Two of these plates, 30 mm apart on a catapult carriage, carry a 17 kg aircraft, push it to flying speed and let it leave forwards. The aircraft's skid hangs between them on two 8 mm cross pins. With the datum on the deck's top below the rear pin (forward, up, in mm), the pins lie at 0, 236 and 185, 216. M5 screws hold the plates to a spine at 25, 20 and 130, 20, and to the mechanisms between them at 26, 152; 74, 152; 145, 90; 129, 196; 147, 206; 200, 130 and 200, 143. The tail of a release pawl ends at 42, 195 and must be reachable with a finger. A buffer begins 215 mm ahead, up to 54 mm high. The pair pushes with 0.84 kN, and is then stopped at about 4,000 m/s². 80 plates a year, outdoors.

Everything lies in one plane, so I cut the plate by laser from 4 mm aluminium 6061-T6 and paint it. The same plate serves both sides.

Each pin sits in a jaw 8.4 mm high, closed behind and open to the front. The jaws guide the aircraft for the first 20 to 25 mm. The front jaw's top is at 228 mm and the rear pin's underside at 232, so the rear pin passes over it with 4 mm to spare.

If one pin took the whole push, each plate would bear on it with 420 / (4 × 8) = 13 MPa. The foot is 275 mm long, against the tipping moment of a push so high above the deck.

At the stop the load is the plate's own mass and half that of the mechanisms between the two. Ten 30 mm holes remove 76 g, which saves 0.3 kN there. One of them lies at the pawl's tail and lets a finger in.

The model, in FreeCAD:

```python
"""Pylon plate. Drawn flat: u forward, v up; the datum on the deck's top below the rear pin lies at u = 1030, v = 28. Two jaws, open to the front, push the aircraft by its pins and let it fly on."""

import math

import FreeCAD as App
import Part
from FreeCAD import Vector

DECK_Z = 23
DECK_T = 5
DECK_TOP = DECK_Z + DECK_T
PYLON_T = 4
PYLON_HOLE = 30
PYLON_FOOT, PYLON_HEEL, PYLON_WAIST = (965, 1240), (994, 258), (1048, 190)
PYLON_HOLES = [(1210, 208), (1210, 148), (1210, 88), (1140, 208), (1140, 148), (1140, 88), (1077, 216), (1064, 150), (1076, 88), (1014, 88)]
LAUNCH_PINS = ((1030, 264), (1215, 244))
LAUNCH_PIN_D = 8
JAW_L = 20
PAWL_PIVOT = (1177, 234)
PAWL_REST = (1159, 224)
PAWL_HUB = 9
PAWL_SPRING_U = 1230
PAWL_SPRING_L = 45
POCKET_FLOOR = PAWL_PIVOT[1] - PAWL_HUB - PAWL_SPRING_L
POCKET_BOLTS = [(PAWL_SPRING_U, POCKET_FLOOR - drop) for drop in (9, 22)]  # two, so that the carriage's stop can't swing the pocket of the pawl's spring, which they hold between the plates
SPINE_BOLTS, TIE_BOLTS = [(1055, 48), (1160, 48)], [(1104, 180), (1175, 118)]
LOCK_PIVOT = (1056, TIE_BOLTS[0][1])
PYLON_BOLTS = [*SPINE_BOLTS, *TIE_BOLTS, PAWL_PIVOT, PAWL_REST, *POCKET_BOLTS, LOCK_PIVOT]
CLEAR = {3: 3.4, 4: 4.5, 5: 5.5, 6: 6.6, 8: 9, 10: 11, 12: 13}


def outline(*corners):
    """A face through corners (u, v), or (u, v, radius) where they are rounded."""
    points = [Vector(c[0], c[1], 0) for c in corners]
    bends = []
    for i, (corner, p) in enumerate(zip(corners, points)):
        if len(corner) == 2:
            bends.append([p])
            continue
        r = corner[2]
        a = (points[i - 1] - p).normalize()
        b = (points[(i + 1) % len(points)] - p).normalize()
        half = a.getAngle(b) / 2
        middle = p + (a + b).normalize() * (r / math.sin(half) - r)
        bends.append([p + a * (r / math.tan(half)), middle, p + b * (r / math.tan(half))])
    edges = []
    for i, bend in enumerate(bends):
        edges.append(Part.LineSegment(bends[i - 1][-1], bend[0]).toShape())
        if len(bend) == 3:
            edges.append(Part.Arc(*bend).toShape())
    return Part.Face(Part.Wire(edges))


(rear_u, rear_v), (front_u, front_v) = LAUNCH_PINS
back, front = PYLON_FOOT
r, slot = LAUNCH_PIN_D / 2, LAUNCH_PIN_D + 0.4
plate = outline((back, DECK_TOP), (front, DECK_TOP), (front, front_v + r + 8, 3), (rear_u + 60, front_v + r + 8, 20), (rear_u + 40, rear_v - r, 20), (rear_u + JAW_L, rear_v - r), (rear_u + JAW_L, rear_v + r + 8, 3),
                (PYLON_HEEL[0] + 4, rear_v + r + 8, 4), (*PYLON_HEEL, 8), (*PYLON_WAIST, 14), (back, 56, 14)).extrude(Vector(0, 0, PYLON_T))

cutters = []
for u, v in LAUNCH_PINS:
    low, high = v - r, v - r + slot
    arc = Part.Arc(Vector(u, high, 0), Vector(u - slot / 2, low + slot / 2, 0), Vector(u, low, 0)).toShape()
    sides = Part.makePolygon([Vector(u, low, 0), Vector(u + 34, low, 0), Vector(u + 34, high, 0), Vector(u, high, 0)])
    cutters.append(Part.Face(Part.Wire([arc, *sides.Edges])).extrude(Vector(0, 0, PYLON_T)))
for u, v in PYLON_HOLES:
    cutters.append(Part.makeCylinder(PYLON_HOLE / 2, PYLON_T, Vector(u, v, 0)))
for u, v in PYLON_BOLTS:
    cutters.append(Part.makeCylinder(CLEAR[5] / 2, PYLON_T, Vector(u, v, 0)))

result = plate.cut(cutters).removeSplitter()
Part.show(result)
```
